- Carries a belt pulley outside a submerged gearbox: 44 rpm, 5 N m at peak, 100 N of belt pull at the tip.
- All heights from the rear gear plate's inner face.
- Ball bearing, 8 mm bore: -3.9 to 1.1.
- Gear: 2.8 to 12.3, bore 10 mm with two flats 8.4 mm apart. It must not move along the shaft.
- Thrust washer, 1 mm thick, bore 8.1 mm, which stops against a fixed face at 17. Some 0.4 mm of end float is wanted.
- Two lip seals for 8 mm: 20.5 to 30.5.
- Bronze sleeve, 8 mm bore: 31.2 to 39.7.
- Pulley: 41.5 to 50.5, 8 mm with flats 5.5 mm apart.
- Pool water from the outer seal outward. 10,000 a year.

Pool water reaches the sleeve and the first seal, so the shaft is 316 stainless, turned from cold-drawn bar, milled for its flats and ground.

The pulley's flats are the weakest section. Even a round of 5.5 mm would see 153 MPa in shear at 5 N m and 55 MPa in bending from the belt. Together that is 271 MPa, against a yield of 380.

From the thrust washer to the tip it is 7.96 mm. The seal land is polished, and the edges are tumbled so that the flats don't cut the lips. The surface stays unhardened, which the slow speed allows.

The gear's seat is 9.92 mm with flats 8.32 mm apart. A 12 mm collar below the gear and a circlip above keep it on the shaft, but alone they don't keep it still: the groove starts at 12.5, which leaves the gear 0.2 mm to slide, or 0.25 mm with the clip's play in its groove. So a 10 x 16 mm shim ring goes on between gear and clip, 0.25 mm thick nominally and picked for each shaft as the thickest that still lets the clip in, which takes up the clip's play too. The seat ends at 15.6, which leaves 1.4 mm for the washer and its float.

The inner journal is 8.005 mm, a light press in the ball bearing. A short 9.92 mm shoulder touches only the bearing's inner ring.

CAD program (CadQuery, mm):

```python
"""Output shaft."""

from math import radians, tan
import cadquery as cq


def slope(angle):
    return tan(radians(angle))


HUB_END = -10
BUSH_SHOULDER = HUB_END
BUSH_FLANGE_T = 6
SHAFT_PLAY = 0.04
PLATE_T = 2.5
PLATE_GAP = 17
FRONT_PLATE = BUSH_SHOULDER - BUSH_FLANGE_T - PLATE_T  # z of its inner face
DECK = FRONT_PLATE - PLATE_GAP  # z of the rear plate's inner face; the heights below count from it
END_FLOAT = 0.4
OUTPUT_WHEEL = (2.8, 9.8)
SHAFT_D = 8
SHAFT_TIP = 15
SHAFT_AF = 5.5
SHAFT_FLAT_L = 9
CENTRE_HOLE = 1.7  # depth of the 60 degree centre in the tip
SEAT_D, SEAT_AF, SEAT_PLAY, COLLAR_D = 10, 8.4, 0.08, 12
BEARING_W = 5
BEARING_FLANGE_T = 1.1
BEARING_JOURNAL_D = SHAFT_D + 0.005  # k5; the outer ring, whose load stands still, slips into an H7 seat
COLLAR_AT, SHAFT_END = BEARING_FLANGE_T + 0.5, BEARING_FLANGE_T - BEARING_W - 0.6
GEAR_HUB_TOP = 12.3
E_CLIP_D, E_CLIP_T, E_CLIP_AT = 8, 1, GEAR_HUB_TOP + 0.2  # DIN 6799; a picked shim ring, nominally 0.25, fills the gap to the gear and the clip's play
THRUST_T = 1
SEAT_TOP = PLATE_GAP - THRUST_T - END_FLOAT


def turned(*points):
    """A half section (radius, z) to revolve about z."""
    return cq.Workplane("XZ").polyline(points).close()


def shaft_outline(stock=0):
    """(radius, z) from the tip to the inner end; z counts from the rear plate. Stock is left on both journals for grinding."""
    front, rear, seat, tip = (SHAFT_D - SHAFT_PLAY) / 2 + stock, BEARING_JOURNAL_D / 2 + stock, (SEAT_D - SEAT_PLAY) / 2, SHAFT_TIP - DECK
    groove = E_CLIP_AT + E_CLIP_T + 0.05
    return [(front - 0.6 - stock, tip), (front, tip - 0.6 - stock), (front, SEAT_TOP), (seat - 0.3, SEAT_TOP), (seat, SEAT_TOP - 0.3),
            (seat, groove), (E_CLIP_D / 2, groove), (E_CLIP_D / 2, E_CLIP_AT), (seat, E_CLIP_AT), (seat, OUTPUT_WHEEL[0]), (COLLAR_D / 2, OUTPUT_WHEEL[0]), (COLLAR_D / 2, COLLAR_AT),
            (seat, COLLAR_AT), (seat, BEARING_FLANGE_T), (rear, BEARING_FLANGE_T), (rear, SHAFT_END + 0.5 + stock), (rear - 0.5 - stock, SHAFT_END)]


SHAFT_FLATS = [(SHAFT_AF, SHAFT_TIP - DECK - SHAFT_FLAT_L, SHAFT_TIP - DECK), (SEAT_AF - SEAT_PLAY, OUTPUT_WHEEL[0], SEAT_TOP)]

result = turned(
    (0, SHAFT_TIP - DECK - CENTRE_HOLE), (CENTRE_HOLE * slope(30), SHAFT_TIP - DECK), *shaft_outline(), (0, SHAFT_END)
).revolve(360, (0, 0, 0), (0, 1, 0))
for across, z0, z1 in SHAFT_FLATS:
    result = result.cut(
        cq.Workplane("XY", origin=(0, 0, z0))
        .pushPoints([(0, across / 2 + 2), (0, -across / 2 - 2)])
        .box(COLLAR_D, 4, z1 - z0, centered=(True, True, False))
    )
```
